Inside a cast epoxy breaker pole, a flexible copper link hands the current to a round bar that leads out sideways. This part connects the link to the bar.

- The bar is copper, 20 mm in diameter and 255 mm long. It lies level, and its inner end, chamfered by 1 mm, is 51 mm from the pole's axis.
- The link's pad is 44 mm wide, 8 mm thick and reaches from 27 to 47 mm from the pole's axis. It is bolted on from below, 6 mm under the bar's axis.
- Its M8 screw stands 37 mm from the pole's axis and goes 15 mm into this part.
- Epoxy is cast over the top and the inner end. It begins 22 mm from the pole's axis, and towards the outside it forms a boss 64 mm across.
- Current is 630 A, at 24 kV.
- Each breaker has three poles: 1,800 pieces a year.

Turning bar and head from one piece would start from 34 mm stock and cut away 65% of it along the bar. A separate head, 34 mm across and 38 mm long, avoids that. It is turned from copper and silver-brazed on the bar. The socket is 15 mm deep and 20.1 mm wide, which gives the joint some 880 mm² round the bar.

A flat, milled 6 mm below the axis and 20 mm long, takes the link. About 31.8 x 19 mm less the screw's hole touch, or 540 mm², so 630 A cross at 1.2 A/mm². The head is silvered to keep that joint good.

Copper threads are soft, so the M8 thread is 17 mm deep and the screw holds over 15 mm, nearly twice its diameter. The hole ends 1 mm short of the top, and no resin can run in during casting.

The ends are rounded by 2 and 4 mm, as sharp live edges would crack the epoxy and concentrate the field.

The part in CadQuery (millimetres):

```python
"""Conductor head. Silver-brazed on the lower conductor; the foil link bolts to its flat.

z = 0 is the head's inner end, 28 mm from the pole's axis; z runs outwards along the bar's axis, and y points up.
"""

from math import radians, tan
import cadquery as cq

BRAZE = 0.1  # on the diameter of a brazed seat
COARSE = {3: 0.5, 4: 0.7, 5: 0.8, 6: 1, 8: 1.25, 10: 1.5, 12: 1.75, 24: 3}  # ISO 261 pitches
TAP_DRILL = {3: 2.5, 4: 3.3, 5: 4.2, 6: 5, 8: 6.8, 10: 8.5, 12: 10.2, 24: 21}
DRILL_POINT = 140
LINK_BOLT_Y = -37
LINK_THREAD = 17
CONDUCTOR_D = 20
CONDUCTOR_Y = -28
CONDUCTOR_FLAT = 6
CONDUCTOR_HEAD_D = 34
CONDUCTOR_HEAD_L = 38
CONDUCTOR_PAD_L = 20
CONDUCTOR_SOCKET = 15


def tapped(d, depth):
    """A blind thread from z = 0 upwards; its core hole goes three pitches deeper."""
    core = TAP_DRILL[d] / 2
    core_depth = depth + 3 * COARSE[d]
    tip = core_depth + core / tan(radians(DRILL_POINT / 2))
    return (
        cq.Workplane("XZ")
        .polyline([(0, 0), (d / 2, 0), (d / 2, depth), (core, depth), (core, core_depth), (0, tip)])
        .close()
        .revolve(360, (0, 0, 0), (0, 1, 0))
    )


def conductor_head_blank():
    return (
        cq.Workplane("XY")
        .circle(CONDUCTOR_HEAD_D / 2)
        .extrude(CONDUCTOR_HEAD_L)
        .faces("<Z").edges().fillet(2)
        .faces(">Z").edges().fillet(4)
    )


pad = (
    cq.Workplane("XY")
    .box(40, 20 - CONDUCTOR_FLAT, CONDUCTOR_PAD_L, centered=False)
    .translate((-20, -20, 0))
)
link_hole = (
    tapped(8, LINK_THREAD)
    .rotate((0, 0, 0), (1, 0, 0), -90)
    .translate((0, -CONDUCTOR_FLAT, CONDUCTOR_Y - LINK_BOLT_Y))
)

head = (
    conductor_head_blank()
    .faces(">Z").workplane(origin=(0, 0, CONDUCTOR_HEAD_L))
    .circle((CONDUCTOR_D + BRAZE) / 2)
    .cutBlind(-CONDUCTOR_SOCKET)
    .cut(pad)
    .cut(link_hole)
)

result = head
```
